A steering arm to be packed with each servo, 50,000 a year. The user pushes it onto the servo's shaft and hooks the car's steering rod into it.

Measured from the shaft's tip:
- The shaft has 21 V-shaped teeth, 4.95 mm across the tips and 4.25 at the roots, 3.7 mm long. It is tapped M2.5, 5.0 mm deep.
- The screw is M2.5 × 5, with a head 5.0 mm across and 2.1 high.
- The servo's case lies 4.1 mm below the tip and must not be rubbed.
- Rod ends need 1.5 mm holes at a choice of radii, from about 8 mm out to at least 17 mm.
- The shaft gives 0.45 N m when stalled.
- No looseness on the shaft; it must come off again by hand tools.
- Used outdoors at -10 to 50 °C.

Acetal is tough, wears well at the rod holes and moulds fine serrations, so the arm needs no machining. A core pin forms the socket.

The socket is 3.0 mm deep and 0.03 mm tight on the shaft, with a 0.5 chamfer at its mouth to find the teeth. At stall, 450 N mm at 2.3 mm radius is 196 N, spread over 21 flanks: about 11 MPa. The hub reaches 3.0 mm below the shaft's tip, 1.1 clear of the case.

A web of 1.2 mm rests on the shaft's end under the screw, which leaves 3.8 mm of the screw in the shaft. The head sits in a seat 5.3 across and 1.6 deep.

The arm is 2.5 mm thick and tapers from 7.3 to 4.4 mm. Five holes run from 7.5 to 19.5 mm at 3.0 pitch. With the stalled load at the last hole, 23 N, the arm bends at about 20 MPa beside the hub, well within acetal.

The part in build123d (millimetres):

```python
"""Horn. Lying on its flat top, hub upward."""

from math import degrees, sqrt
from build123d import *

EDGE_R = 0.35
DRAFT = 0.5
BREAK = 0.1
SPLINE_TEETH = 21
SPLINE_D = 4.95
SPLINE_ROOT = 4.25
SPLINE_LAND = 0.08
HORN_H, HORN_ARM_T, HORN_HUB_D, HORN_HEAD_D, HORN_TIP_D = 5.8, 2.5, 7.0, 7.3, 4.4
HORN_FIRST, HORN_PITCH, HORN_HOLES, HORN_HOLE_D = 7.5, 3.0, 5, 1.5
HORN_SEAT_D, HORN_SEAT_DEPTH, HORN_WEB, HORN_SCREW_HOLE = 5.3, 1.6, 1.2, 2.7
HORN_GRIP, HORN_LEAD = 0.03, 0.5  # the socket is pushed tight onto the spline, through a chamfered mouth
ON_BASE = (Align.CENTER, Align.CENTER, Align.MIN)
UNDER_TOP = (Align.CENTER, Align.CENTER, Align.MAX)


def level(z):
    return Plane.XY.offset(z)


def facing_down(z, x=0):
    return Plane(origin=(x, 0, z), x_dir=(1, 0, 0), z_dir=(0, 0, -1))


def spline_outline(grip=0.0):
    """The 21-tooth servo spline: straight V serrations."""
    land = degrees(SPLINE_LAND / SPLINE_D)
    tooth = ((SPLINE_D, -land), (SPLINE_D, land), (SPLINE_ROOT, 180 / SPLINE_TEETH))
    with BuildSketch() as outline:
        Polygon(*(Vector((d - grip) / 2, 0).rotate(Axis.Z, turn + 360 * k / SPLINE_TEETH) for k in range(SPLINE_TEETH) for d, turn in tooth), align=None)
    return outline.sketch


socket = spline_outline(HORN_GRIP)
reach = HORN_FIRST + (HORN_HOLES - 1) * HORN_PITCH
lean = (HORN_HEAD_D - HORN_TIP_D) / (2 * reach)
with BuildPart() as horn:
    with BuildSketch(facing_down(HORN_ARM_T)):
        with BuildLine():
            head, tip = Vector(lean, sqrt(1 - lean**2)) * HORN_HEAD_D / 2, Vector(lean, sqrt(1 - lean**2)) * HORN_TIP_D / 2 + (reach, 0)
            Line(head, tip)
            ThreePointArc(tip, (reach + HORN_TIP_D / 2, 0), (tip.X, -tip.Y))
            Line((tip.X, -tip.Y), (head.X, -head.Y))
            ThreePointArc((head.X, -head.Y), (-HORN_HEAD_D / 2, 0), head)
        make_face()
    extrude(amount=HORN_ARM_T, taper=2 * DRAFT)
    fillet(horn.edges().group_by(Axis.Z)[0], EDGE_R)
    with BuildSketch(level(HORN_ARM_T)):
        Circle(HORN_HUB_D / 2)
    extrude(amount=HORN_H - HORN_ARM_T, taper=2 * DRAFT)
    # seat of the screw's head, its hole, and the splined socket
    Cone(HORN_SEAT_D / 2 + 0.05, HORN_SEAT_D / 2, HORN_SEAT_DEPTH, align=ON_BASE, mode=Mode.SUBTRACT)
    Hole(HORN_SCREW_HOLE / 2)
    extrude(level(HORN_SEAT_DEPTH + HORN_WEB) * socket, HORN_H, mode=Mode.SUBTRACT)
    with Locations((0, 0, HORN_H)):
        Cone(SPLINE_ROOT / 2 - BREAK, SPLINE_ROOT / 2 + HORN_LEAD, HORN_LEAD + BREAK, align=UNDER_TOP, mode=Mode.SUBTRACT)
    with Locations(*((HORN_FIRST + k * HORN_PITCH, 0) for k in range(HORN_HOLES))):
        Hole(HORN_HOLE_D / 2)

result = horn.part
```
